An operator holds a washing machine on a sloping roof by its water hose. Two equal halves, closed round the hose, pass his pull to a tow plate.

- Hose: 18 outside, wire-braided. A steel sleeve, 21 outside and 19 long, is crimped on it where the clamp sits.
- Pull: up to 1,000 N along the hose. It must not depend on friction.
- Tow plate: lies flat on the outside of one half. Two M6 screws, 31 apart across the hose, go through plate and both halves.
- When closed, the halves must bear on the sleeve before they meet.
- The clamp hangs over glass, so it should be small and free of sharp corners.
- Outdoors, wet; 300 a year.

A positive stop replaces friction: the sleeve sits in a pocket of its own diameter, Ø21 and 20 long, between two lips with a 16 mm groove. The pull draws the sleeve's end against one lip of each half, on about 138 mm², so 1,000 N gives some 7 MPa. The same groove squeezes the 18 mm hose by 1 mm in radius.

Both halves also fit turned end for end. With a lip at one end only, the pull could then draw the sleeve out of the pocket's open end, against friction alone. The pocket therefore has a lip at both ends: 2 mm each, with 20 between them for the 19 mm sleeve. 1,000 N bends such a lip with at most 60 MPa, a quarter of the yield strength of 6061-T6. A 21 mm T-slot cutter, fed in from the joint face with its neck along the groove, cuts this pocket.

Pocket and groove are centred 0.75 above the joint face. The halves therefore close on the sleeve with 1.5 between them, and the screws always clamp.

Each half is 24 long, 45 wide and 17 thick, with 7.25 mm behind the pocket and R3 corners in outline. Left sharp, the rim of the outer face could scratch the glass and the mouths of the groove could cut the hose: the rim is rounded by 1 mm and the mouths by 0.5 mm. The 6.6 screw holes clear the pocket by 1.7 mm, about as close as I would go.

It is milled from 6061, light over the glass. Outline, groove and holes are cut from the joint side, where a small ball cutter also rounds the mouths. The half is then stood on end for the T-slot cutter, which enters the pocket through the joint face, and turned over to round the outer rim. Both halves are the same piece.

CAD program (build123d, mm):

```python
"""Clamp half. The hose runs along x, over the face z = CLAMP_T; the screws squeeze the stop sleeve in the wider part of the groove, between two lips."""

from build123d import *

CLEAR = {4: 4.5, 5: 5.5, 6: 6.6, 8: 9}
CLAMP_L, CLAMP_H, CLAMP_T, CLAMP_GAP, CLAMP_GROOVE, CLAMP_PITCH, CLAMP_EDGE = 24, 45, 17, 1.5, 16, 31, 3
STOP_D = 21
STOP_L, STOP_PLAY = 19, 1
RIM_R, MOUTH_R = 1, 0.5  # over the glass, and against the hose


def rod(d, start, end):
    """A cylinder from one point to another."""
    way = Vector(end) - Vector(start)
    return Solid.make_cylinder(d / 2, way.length, Plane(origin=start, z_dir=way))


with BuildPart() as half:
    with BuildSketch():
        RectangleRounded(CLAMP_L, CLAMP_H, CLAMP_EDGE)
        with GridLocations(0, CLAMP_PITCH, 1, 2):
            Circle(CLEAR[6] / 2, mode=Mode.SUBTRACT)
    extrude(amount=CLAMP_T)
    add(rod(CLAMP_GROOVE, (-CLAMP_L, 0, CLAMP_T + CLAMP_GAP / 2), (CLAMP_L, 0, CLAMP_T + CLAMP_GAP / 2)), mode=Mode.SUBTRACT)
    pocket = STOP_L + STOP_PLAY  # leaves a lip at both ends, as the half also fits turned end for end
    add(rod(STOP_D, (-pocket / 2, 0, CLAMP_T + CLAMP_GAP / 2), (pocket / 2, 0, CLAMP_T + CLAMP_GAP / 2)), mode=Mode.SUBTRACT)
    fillet([e for e in half.edges().filter_by(GeomType.CIRCLE) if abs(abs(e.center().X) - CLAMP_L / 2) < 1e-6], MOUTH_R)
    fillet(half.faces().sort_by(Axis.Z)[0].outer_wire().edges(), RIM_R)

result = half.part
```
